We need the second rib of a removable wing panel, 200 mm from its root; two per aircraft, 120 a year.

Distances run forward from the panel's trailing edge at the root, and up from the flat underside.
- The wing here has a chord of about 613 mm and is about 70 mm thick, with 0.6 mm skins.
- A 40 mm joiner tube passes at 424, 34 mm up, and is glued in.
- The spar's 6 mm web crosses at 375, swept by 5.7°, and drops in from above. It is slotted to 22 mm up. Its caps are 16 × 4 mm, top and bottom.
- Stringers, 3 × 10 mm on edge: below at 472, 308 and 245; above at 487, 303, 236 and 169.
- Three thin leads pass at 238, 20 mm up.
- The rear spar's front face is at 106, and a 4 mm strip backs the leading edge.

At 3.8 g the tube pushes up to 4.6 kN into this rib, which hands it to the spar.

The load decides the thickness. The joiner bears on 40 mm of edge, so 6 mm plywood sees 4,600 ÷ (40 × 6) = 19 MPa. At 3 mm it would be 38 MPa, which would crush it. The path on into the spar is glue, and the plates' edges alone are too small for it. Rib and web meet on four edges 6 mm wide, two of them 43 mm tall and two 17 mm: about 730 mm², or 6.3 MPa, where the plies of birch plywood shear at about 3 MPa. So before the panel is closed, a 15 × 15 mm spruce block, 60 mm tall and planed to the web's slant, is glued into each of the two corners between rib and web, on the tube's side. Its grain stands upright, along the load. The blocks add 1,800 mm², which brings it down to 1.8 MPa. They fit between the spar's caps, and clear the tube by about 9 mm. I still want this joint proof-loaded before flight.

The rib is laser-cut flat. Its slot for the web is open above 22 mm and the web's is open below, so the two interlock and locate each other. The slot is 6.8 mm wide, because the web crosses at a slant.

Two windows save weight, one ahead of the tube and one behind the spar. Between them the plate stays solid, where the tube's load crosses to the web. Each window keeps a 15 mm rim, which leaves about 5 mm beside the 10 mm stringer notches. The leads get a 10 mm hole.

CAD program (build123d, mm):

```python
"""Panel rib B, lying flat: X runs aft from the brief's datum, Y up in the wing, and Z through the plate. The constants keep the wing's own axes, Y aft and Z up. Distances forward are negative in both."""

from functools import cache
from math import atan2, degrees, hypot, radians, tan
from build123d import *

SKIN = 0.6
BOND = 0.1
PLY_THIN, PLY, PLY_THICK, PLY_HEAVY, REAR_T = 3, 6, 9, 12, 4
SIDES = (1, -1)  # port, starboard
ROOT_CHORD = 640
TIP_CHORD = 420
TE_SWEEP = 2
CENTRE_HALF = 700
PANEL = 1660
CHORD_RISE = 0.033  # of the chord line over the flat underside, as on Clark Y
WING_UPPER, WING_FLAT = [(0.72, 0.168), (1, 0.095)], (0.315, 0.39)  # control points; the end of the straight run and a control point in line with it, in chords
CONTROL_CHORD = 95
CONTROL_R = 11
WEDGE = degrees(atan2(CONTROL_R - SKIN, CONTROL_CHORD))  # half the wedge's angle
PANEL_RIBS = [(0, PLY), (200, PLY), (401, PLY_THICK), (660, PLY_THIN), (900, PLY_THIN), (1110, PLY_THIN), (1380, PLY_THIN), (PANEL - PLY, PLY)]
SPAR_YS, SPAR_TOPS, SPAR_LAP, CAP_WIDTH, CAP_T = (-395, -230), (68.5, 44.7), 22, 16, 4  # at root and tip
REAR_SPAR_Y = -CONTROL_CHORD - 14
JOINER_Y = -424
JOINER_Z = 34
JOINER_D = 40
SLEEVE_D = 42
ENGAGED = 410
WEB_YS = (JOINER_Y + SLEEVE_D / 2 + BOND, JOINER_Y + SLEEVE_D / 2 + BOND + PLY_HEAVY)  # the centre spar's web lies against the sleeves
SECOND_YS, CENTRE_CAP_T = (-210, -210 + PLY), 6  # a second spar takes the rear bolts of pod and booms
CENTRE_SPARS = {"Centre spar": (WEB_YS, 66.7, SPAR_LAP), "Second spar": (SECOND_YS, 39.7, 16)}  # the web's faces, its top, and where it laps the ribs
STRINGER, CENTRE_STRINGER_YS = (3, 10), (-560, -508, -455, -330, -270)  # they keep the skins from buckling
CENTRE_STRINGERS = [((y,), up) for y in CENTRE_STRINGER_YS for up in SIDES]
PANEL_STRINGERS = [(ys, 1) for ys in ((-516, -281), (-324, -155), (-253, -113), (-182, -78))] + [(ys, -1) for ys in ((-500, -270), (-325, -186), (-257, -158))]  # y at root and tip
NOSE_STRIP = 4
RIB_RIM = 15
DOWELS = ((-570, 29), (-150, 16))
DOWEL_D = 8
LOOM_YS = (-250, -147)
LOOM_Z = 20
LOOM_HOLE = 16


def raised(points):
    """The same curve with one more control point."""
    return [points[0], *[tuple(q + (p - q) * k / len(points) for p, q in zip(a, b)) for k, (a, b) in enumerate(zip(points, points[1:]), 1)], points[-1]]


def inset(points, wall):
    """An aerofoil's control polygon, from the trailing edge over the top and back, moved in by wall."""
    if not wall:
        return points
    legs, upper, lower = [], points[1:6], points[5:10]
    while 0 < wall < 2 and len(upper) < 15:  # a thin skin keeps its thickness round the nose
        upper, lower = raised(upper), raised(lower)
    points = [points[0], *upper, *lower[1:], points[-1]]
    for (a, b), (c, d) in zip(points, points[1:]):
        length = hypot(c - a, d - b)
        u, v = (d - b) / length, (a - c) / length
        legs.append((u, v, u * a + v * b + wall))
    moved = []
    for (x, y), (a, b, e), (c, d, f) in zip(points, legs[-1:] + legs, legs):
        cross = a * d - b * c
        moved.append(((e * d - b * f) / cross, (a * f - e * c) / cross) if abs(cross) > 1e-6 else (x + c * wall, y + d * wall))
    return moved + moved[:1]


def aerofoil(points, spans=1):
    """From its control points: a straight run, two curves that meet at the nose, and a straight run back."""
    points, nose = [Vector(p) for p in points], len(points) // 2
    curves = [Edge.make_bezier(*side) for side in (points[1:nose + 1], points[nose:-1])]
    edges = [Edge.make_line(*points[:2]), *[c.trim(k / spans, (k + 1) / spans) if spans > 1 else c for c in curves for k in range(spans)], Edge.make_line(*points[-2:])]
    return Wire(edges + ([Edge.make_line(points[-1], points[0])] if points[-1] != points[0] else []))


def chord_at(x):
    return ROOT_CHORD + (TIP_CHORD - ROOT_CHORD) * x / PANEL


def swept(x):
    return x * tan(radians(TE_SWEEP))


def wing_section(x, chord, wall=0.0, spans=1):
    upper = [(s * chord, 2 * SKIN + z * chord) for s, z in [(s, s * tan(radians(2 * WEDGE))) for s in (0, *WING_FLAT)] + WING_UPPER]
    lower = [(chord, SKIN + CHORD_RISE * chord), (chord, 0.012 * chord), (0.95 * chord, 0), (0.86 * chord, 0), (0.75 * chord, 0), (0, 0)]
    return aerofoil([(x, -s, z) for s, z in inset(upper + lower, wall)], spans)


def panel_section(x, wall=0.0):
    return Pos(0, swept(x)) * wing_section(x, chord_at(x), wall)


@cache
def centre_body(wall=0.0):
    return Solid.make_loft([wing_section(s * (CENTRE_HALF + 10), ROOT_CHORD, wall) for s in SIDES], ruled=True)


@cache
def panel_body(wall=0.0):
    return Solid.make_loft([panel_section(x, wall) for x in (-10, PANEL + 10)], ruled=True)


def patch(x0, x1, y0, y1, radius=0):
    face = Face(Wire.make_polygon([(x0, y0), (x1, y0), (x1, y1), (x0, y1)]))
    return face.fillet_2d(radius, face.vertices()) if radius else face


def flat(shape, plane):
    """A section, or a body's cut on the plane, in that plane's own coordinates."""
    face = Face(shape) if isinstance(shape, Wire) else shape.intersect(Face.make_rect(9000, 9000, plane)).faces().sort_by(SortBy.AREA)[-1]
    face = plane.to_local_coords(face)
    return face if face.normal_at().Z > 0 else -face


def along_panel(pair, x):
    return pair[0] + (pair[1] - pair[0]) * x / PANEL


@cache
def stringer_plane(ys, up, body):
    """Where a stringer starts inside the upper (1) or lower skin: X runs along it, and Z into the wing. A swept one has two ys."""
    root = Plane(skin_at(body(SKIN), 0, ys[0], up))
    run = skin_at(body(SKIN), PANEL, ys[1], up).position - root.origin if len(ys) > 1 else Vector(1, 0, 0)
    inward = -root.z_dir if up > 0 else Vector(0, 0, 1)
    return Plane(root.origin, run, run.cross(inward).cross(run)).offset(BOND)


def stringer_notch(plane, x=0, thick=0):
    run = plane.x_dir / plane.x_dir.X
    at, half = plane.origin + run * x, (STRINGER[0] + thick * hypot(run.Y, run.Z)) / 2 + BOND
    return Pos(at.Y, at.Z) * Rot(0, 0, -degrees(atan2(plane.z_dir.Y, plane.z_dir.Z))) * patch(-half, half, -5, STRINGER[1] + thick / 2 * abs(plane.z_dir.X))


def nose_of(section):
    return Vector(section.vertices().sort_by(Axis.Y)[0])


def rib_window(section, front, back):
    with BuildSketch(mode=Mode.PRIVATE) as window:
        add(Pos(0, -RIB_RIM) * flat(section, Plane.YZ))
        add(patch(front, back, SKIN + RIB_RIM, 100), mode=Mode.INTERSECT)
        fillet(window.vertices(), 5)
    return window.face()


def wing_rib(x, thick, tapered, joiner_z=None, dowel_play=None, solid=False):
    """Slotted from above for the spars' webs, and notched for caps and stringers. A rib between two hard points is solid there."""
    middle = x + thick / 2 if tapered else 0
    chord, aft = (chord_at(x + thick) - swept(thick), swept(x) - BOND / 2) if tapered else (ROOT_CHORD, 0)
    section, spar, top = Pos(0, aft) * wing_section(0, chord, SKIN + BOND), along_panel(SPAR_YS, middle), along_panel(SPAR_TOPS, middle)
    if tapered:
        web, cap = (wide / 2 + BOND + thick / 2 * tan(SPAR_SWEEP) for wide in (PLY, CAP_WIDTH + 2 * BOND))
        slots = [patch(spar - web, spar + web, SPAR_LAP, 100), patch(spar - cap, spar + cap, -5, SKIN + CAP_T + BOND), patch(spar - cap, spar + cap, top - 0.2, 100)]
    else:
        slots = [patch(ys[0] - BOND, ys[1] + BOND, *zs) for ys, _, lap in CENTRE_SPARS.values() for zs in ((-5, SKIN + CENTRE_CAP_T + BOND), (lap, 100))]
    slots += [stringer_notch(stringer_plane(*line, panel_body if tapered else centre_body), middle, thick * tapered) for line in (PANEL_STRINGERS if tapered else CENTRE_STRINGERS)]
    windows = [] if dowel_play else [(aft + 70 - chord, 120 - chord if solid else (JOINER_Y - SLEEVE_D / 2 if joiner_z else spar) - RIB_RIM - 8)]
    windows += [] if solid else [(spar + RIB_RIM + 8, along_panel(LOOM_YS, middle) - RIB_RIM - 5)]
    with BuildPart() as piece:
        with BuildSketch():
            add(flat(section, Plane.YZ))
            add(patch(nose_of(section).Y + NOSE_STRIP + BOND, aft + REAR_SPAR_Y - REAR_T, -5, 100), mode=Mode.INTERSECT)
            add(slots, mode=Mode.SUBTRACT)
            with Locations((along_panel(LOOM_YS, x * tapered), LOOM_Z)):
                Circle((LOOM_HOLE + BOND) / 2 if dowel_play or not tapered else 5, mode=Mode.SUBTRACT)
            if joiner_z:
                with Locations((JOINER_Y, joiner_z)):
                    Circle((JOINER_D if tapered else SLEEVE_D) / 2 + BOND, mode=Mode.SUBTRACT)
                if not tapered:
                    add(patch(JOINER_Y, WEB_YS[0], joiner_z - 10, joiner_z + 10), mode=Mode.SUBTRACT)
            if dowel_play:
                with Locations(*DOWELS):
                    Circle((DOWEL_D + dowel_play) / 2, mode=Mode.SUBTRACT)
            for ys in windows * (chord > 450):
                add(rib_window(section, *ys), mode=Mode.SUBTRACT)
        extrude(amount=thick)
    return piece.part


SPAR_SWEEP = atan2(SPAR_YS[1] - SPAR_YS[0], PANEL)
Z = Vector(0, 0, 1)


def facing(at, out):
    """A place whose Z looks along out."""
    return Plane(Vector(*at), z_dir=out).location


def skin_at(body, x, y, up):
    """The place on a body's top (1) or underside (-1), with its Z looking out."""
    return facing(*max(body.find_intersection_points(Axis((x, y, -100), Z)), key=lambda hit: up * hit[0].Z))


k = 1

x, thick = PANEL_RIBS[k]

# Two spruce blocks, 15 x 15 x 60, are glued into its corners with the spar's web, on the tube's side; they are pieces of their own

result = wing_rib(x, thick, True, JOINER_Z if x < ENGAGED else None, None if k else BOND)
```
